Two straps end on the front of a padded waist belt, and the belt's thin cloth needs reinforcing under them. The belt is 62 mm high there, with a raised edge tape, 1 mm thick and 9 mm wide, along the top, the bottom and the tip; measured from the tip, the 38 mm belt strap is attached as far as 68 mm in, over the end of a 25 mm side strap that brings at most 210 N from the shoulder. Sweat and rubbing are normal, and a year's output takes 600.

A local pull of up to 210 N on thin cloth calls for a tough layer that spreads the stitches' load. I use heavy nylon cloth, cut by laser.

The patch fills the field inside the edge tape. Its height is 62 - 2 x 9 = 44 mm, and its length is 59 mm, from the tape at the tip to 68 mm in, where the belt strap ends. So the whole attachment lies on reinforced ground.

It is 1 mm thick, the same as the edge tape. The straps therefore cross from tape to patch on one level, without a step that would chafe them. The corners are rounded to 4 mm, so they don't lift and the seam can run round them.

CAD program (CadQuery, mm):

```python
"""Wing patch.

The origin is in the middle of its underside, 38.5 in from the belt's tip and halfway up the belt; X runs along the belt and Z away from the body.
WING_LOW and WING_HIGH are the belt's lower and upper edges; only the height between them counts here.
"""

import cadquery as cq

CLOTH_T = 1  # cloth, narrow webbing and heavy tape
PAD_BINDING_W = 9
WING_LOW = -14
WING_HIGH = 48
WING_PATCH_L, WING_PATCH_R = 59, 4

length = WING_PATCH_L
width = WING_HIGH - WING_LOW - 2 * PAD_BINDING_W
thickness = CLOTH_T
radius = WING_PATCH_R

result = (
    cq.Workplane("XY")
    .rect(length, width)
    .extrude(thickness)
    .edges("|Z")
    .fillet(radius)
)
```
